A pulsed magnet pulls a 29.8 mm steel plunger upward with about 1,000 N. The yoke must lead the flux back outside the coil and hold the magnet in its frame. Heights are from the yoke's foot, on the plunger's axis.

- Frame plates: 72 mm apart, one on each side. M5 screws come through them at heights 34 and 101, 14 mm to both sides of the axis.
- The upper screws go on into a steel closing plate, 10 mm thick with its top at 106, which will be cut to fit inside the yoke.
- The coil is 58 mm across from height 9.5 to 95.5.
- A brass guide tube stands in the foot on a 31.96 mm spigot; the plunger passes through it.
- A second magnet's axis lies 60 mm away, parallel to the frame plates.

The shop needs 6,000 a year.

The flux that fills the plunger must find as much steel outside. The plunger's section is 697 mm². Two legs of 6 x 58 mm give 696 mm², so neither chokes the other. The rim of the 32 mm hole in the foot is tighter, with π x 32 x 6 = 603 mm². The foot has 697 mm² again 2.5 mm further out, and so short a neck costs hardly any pull. At the lower screw holes the legs keep 2 x 6 x (58 - 2 x 5) = 576 mm², but there the steel screws fill the holes and carry flux too. A width of 58 mm leaves 2 mm to the next magnet.

Stock flat bar is 60 mm wide and would touch the next magnet, so 6 mm strip of low-carbon steel is slit to 58 mm. Bent twice to a deep U, it needs no joint in the flux path between foot and legs. The outside measures 72 mm, to fit the frame. Inside, 60 mm leaves 1 mm beside the coil. The bends have an inner radius of 6 mm; where the coil begins, the wall is still 29.5 mm from the axis, against the coil's 29.

Holes are drilled in a jig after bending, so bending errors don't shift them. The foot gets a 32 mm hole for the guide tube. The lower side holes are tapped M5. The upper ones are 5.5 mm clearance holes, because those screws grip the closing plate. Zinc plating protects the steel.

The part in build123d (millimetres):

```python
"""Magnet yoke."""

import math
from build123d import *

PLATE_T, BEND_R = 3, 3
M5_CLEAR = 5.5
SIDE_PLATE_X = 97.5
LEFT_PLATE_X = 172.5
CAGE_X = (SIDE_PLATE_X + PLATE_T, LEFT_PLATE_X)
YOKE_H = 106
YOKE_W = 58
YOKE_T = 6
YOKE_SCREW_D, YOKE_SCREW_Z = 14, (34, 101)  # from the magnet's axis and foot
TUBE_SEAT = 32
FRONT, SIDE = Plane.XZ, Plane((0, 0, 0), x_dir=(0, -1, 0), z_dir=(-1, 0, 0))
ADD, CUT = Mode.ADD, Mode.SUBTRACT


def span(middle, width):
    return middle - width / 2, middle + width / 2


def discs(dia, *centres):
    with BuildSketch() as sketch:
        with Locations(*(centres or [(0, 0)])):
            Circle(dia / 2)
    return sketch.sketch


def outline(*corners):
    """A polygon; a third number rounds its corner."""
    area = sum(a[0] * b[1] - a[1] * b[0] for a, b in zip(corners, corners[1:] + corners[:1]))
    with BuildSketch() as sketch:
        Polygon(*[c[:2] for c in (corners if area > 0 else corners[::-1])], align=None)
        for u, v, r in (c for c in corners if len(c) == 3):
            fillet(sketch.vertices().sort_by_distance((u, v, 0))[0], r)
    return sketch.sketch


def bent(corner, du, dv, t=PLATE_T, r=BEND_R):
    """The section of a square bend: its outer corner, and how far its legs reach from there."""
    (u, v), tu, tv = corner, math.copysign(t, du), math.copysign(t, dv)
    return outline((u, v, r + t), (u + du, v), (u + du, v + tv), (u + tu, v + tv, r), (u + tu, v + dv), (u, v + dv))


def prism(plane, sketch, start, end, mode, draft):
    """Extrudes a sketch, or a list of them, between two offsets of the plane. With draft it narrows toward the end."""
    first, way, solids = plane.offset(start), plane.z_dir * (end - start), []
    for face in (f for one in (sketch if isinstance(sketch, list) else [sketch]) for f in one.faces()):
        solid = Solid.extrude(first * face, way)
        sides = [f for f in solid.faces() if abs(f.normal_at().dot(plane.z_dir)) < 0.5]
        solids.append(solid.draft(sides, Plane(first.origin, z_dir=way), draft) if draft else solid)
    add(solids, mode=mode)


def along_d(sketch, start, end, mode=ADD, draft=0):
    prism(FRONT, sketch, start, end, mode, draft)


def along_x(sketch, start, end, mode=ADD, draft=0):
    prism(SIDE, sketch, -start, -end, mode, draft)


def along_z(sketch, start, end, mode=ADD, draft=0):
    prism(Plane.XY, sketch, start, end, mode, draft)


half = (CAGE_X[1] - CAGE_X[0]) / 2
with BuildPart() as yoke:
    along_d([bent((s * half, 0), -s * half, YOKE_H, YOKE_T, YOKE_T) for s in (-1, 1)], *span(0, YOKE_W))
    along_z(discs(TUBE_SEAT), 0, YOKE_T, CUT)
    along_x([discs(dia, (-YOKE_SCREW_D, z), (YOKE_SCREW_D, z)) for dia, z in zip((5, M5_CLEAR), YOKE_SCREW_Z)], -half, half, CUT)

result = yoke.part
```
